Design the support for a strip feeder's motor and for the outer end of its roller shaft. Take the roller shaft's axis as datum. The shaft is 12 mm and runs in a 28 x 8 mm ball bearing, fitted from the outboard side.

The servo sits outboard, 45 mm ahead and 127.5 mm below: 60 mm square flange, 50 mm pilot, four M5 screws on a 70 mm circle. It drives inboard through a 15 mm wide toothed belt, 16 to 48 teeth at 5 mm pitch. The belt's eccentric tensioner turns on an M6 screw, 13.5 ahead and 86 below. A clear guard covers the belt and needs a surface to close against. A small monitor also hangs on the outboard face, from 20 to 32 mm ahead of the shaft and just below it.

The whole stands on a flat plinth 182 mm below the datum. Peak motor torque is 1.9 N m. It should be possible to take the motor out without stripping the belt side. 20 a year in this hand.

Belt centres only stay true if motor, tensioner and bearing share one piece, so this is a single milled plate of 12 mm 6061-T6, anodised. Peak belt pull is 1.9 N m / 12.7 mm = 150 N, light work for a plate this thick.

The outline starts as a foot 66 mm wide under the motor and leans back to a rounded head of 44 mm radius round the roller shaft. That radius is the large pulley plus 6 mm for the guard's gap and wall, so the guard closes on solid plate there. At the motor the guard's rim has a radius of only 18.7 mm round the small pulley. Over a 50 mm hole right through the plate it would leave a gap of up to 6.3 mm, so on the guard's side the hole narrows to a slot, 32 mm wide, that runs 8 mm from the motor's axis toward the roller shaft and stays inside the guard. The guard's wall, from 16.2 to 18.7 mm radius, then closes on solid plate there too.

The motor's pilot is 3 mm long and sits in a 50 mm recess, 4 mm deep from the outboard face; the slot goes through the other 8 mm. The small pulley is about 29 mm over its flanges, so it passes the slot, but its inboard flange must first come out of the belt. In a round 32 mm hole the pulley could shift only 1.3 mm. Once the pilot is out of its recess, the slot lets motor and pulley shift 8 mm toward the roller shaft. That slackens the belt by about 15 mm, and the flange needs 11 mm. So the motor comes out with its pulley still on, and guard and tensioner stay in place. The bearing seat is 8 mm deep from the outboard face and leaves a 4 mm shoulder. Threads for the motor, tensioner, guard and monitor are all cut in the plate, and two M6 threads in the bottom edge hold it to the plinth.

The model, in CadQuery:

```python
"""Outer feeder plate. Carries the servo low in front, and follows the belt up to the roller's shaft.
The shaft's axis lies at y = -140, z = 32; -y is ahead, +x outboard, and x = 0 the middle of the plate's thickness."""

import math
import cadquery as cq


def both(half, middle=0):
    return middle - half, middle + half


def square(pitch, u=0, v=0):
    return [(y, z) for y in both(pitch / 2, u) for z in both(pitch / 2, v)]


THREAD, THREAD_PITCH, THREAD_DEPTH = 6, 1, 13
BEARING = (12, 28, 8)
LEAD_IN = 0.5
N7 = 0.02
SEAT = BEARING[1] - N7
SERVO_PILOT, SERVO_BOLT_CIRCLE = 50, 70
BELT_PITCH = 5
IDLER_THROW = 3
PLINTH_TOP = -150
FEEDER = 12
FEEDER_Y = -140
FEEDER_BOLTS = (-200, -170)
ROLLER_Z = 32
ROLLER_TEETH = 48
STRIP_MOTOR = (-185, -95.5)
PILOT_DEPTH, PULLEY_WAY, PULLEY_SHIFT = 4, 32, 8  # recess for the motor's pilot; width of the slot that its pulley passes, and its run toward the roller
STRIP_IDLER = (-153.5, -57)
GUARD_ROOM = 3.5
GUARD_WALL = 2.5
GUARD_SCREWS = [(-199, -30), (-132, -80)]
DIAL_TILT = math.radians(45)
MONITOR_AT = (208, -183, 39)
MONITOR_SCREWS = [
    (MONITOR_AT[1] - v * math.sin(DIAL_TILT), MONITOR_AT[2] + v * math.cos(DIAL_TILT))
    for v in (-16, -32)
]


def pitch_radius(teeth):
    return teeth * BELT_PITCH / (2 * math.pi)


def on_circle(circle, angle):
    (y, z), radius = circle
    return y + radius * math.cos(angle), z + radius * math.sin(angle)


def taut_outline(circles):
    """The taut outline round circles (centre, radius) that follow each other anticlockwise."""
    following = circles[1:] + circles[:1]
    normals = [
        math.atan2(b[1] - a[1], b[0] - a[0]) - math.acos((p - q) / math.dist(a, b))
        for (a, p), (b, q) in zip(circles, following)
    ]
    outline = cq.Workplane("YZ").moveTo(*on_circle(circles[0], normals[0]))
    for circle, n, next_n in zip(following, normals, normals[1:] + normals[:1]):
        outline = outline.lineTo(*on_circle(circle, n)).tangentArcPoint(
            on_circle(circle, next_n), relative=False
        )
    return outline.close()


(y0, y1), foot = both(30, STRIP_MOTOR[0]), PLINTH_TOP + 3
roller = (FEEDER_Y, ROLLER_Z)
side = taut_outline([
    ((y0, foot), 3),
    ((y1, foot), 3),
    (GUARD_SCREWS[1], 7),
    (roller, pitch_radius(ROLLER_TEETH) + GUARD_ROOM + GUARD_WALL),
    ((y0, STRIP_MOTOR[1] + 32), 3),
])
piece = side.extrude(FEEDER / 2, both=True)

# A blind thread; the core hole runs on under it and ends in the drill's point.
core = THREAD - THREAD_PITCH
core_depth = THREAD_DEPTH + 2.5 * THREAD_PITCH
point = core / 2 / math.tan(math.radians(59))
for y in FEEDER_BOLTS:
    tapped = (
        cq.Workplane("XZ", origin=(0, y, PLINTH_TOP))
        .polyline([
            (0, 0),
            (THREAD / 2, 0),
            (THREAD / 2, THREAD_DEPTH),
            (core / 2, THREAD_DEPTH),
            (core / 2, core_depth),
            (0, core_depth + point),
        ])
        .close()
        .revolve(360, (0, 0), (0, 1))
    )
    piece = piece.cut(tapped)

run = math.atan2(roller[1] - STRIP_MOTOR[1], roller[0] - STRIP_MOTOR[0])
slot_middle = on_circle((STRIP_MOTOR, PULLEY_SHIFT / 2), run)  # at the far end the belt is slack

result = (
    piece.copyWorkplane(cq.Workplane("YZ", origin=(FEEDER / 2, 0, 0)))
    .pushPoints([roller])
    .hole(22)
    .pushPoints([roller])
    .cskHole(SEAT, SEAT + 2 * LEAD_IN, 90, BEARING[2])
    .pushPoints([STRIP_MOTOR])
    .hole(SERVO_PILOT, PILOT_DEPTH)
    # the belt guard closes on the plate round the slot
    .pushPoints([slot_middle])
    .slot2D(PULLEY_WAY + PULLEY_SHIFT, PULLEY_WAY, math.degrees(run))
    .cutBlind(-FEEDER)
    .pushPoints(square(SERVO_BOLT_CIRCLE / math.sqrt(2), *STRIP_MOTOR) + MONITOR_SCREWS)
    .hole(5)
    .pushPoints([(STRIP_IDLER[0], STRIP_IDLER[1] + IDLER_THROW)])
    .hole(6)
    .pushPoints(GUARD_SCREWS)
    .hole(4)
)
```
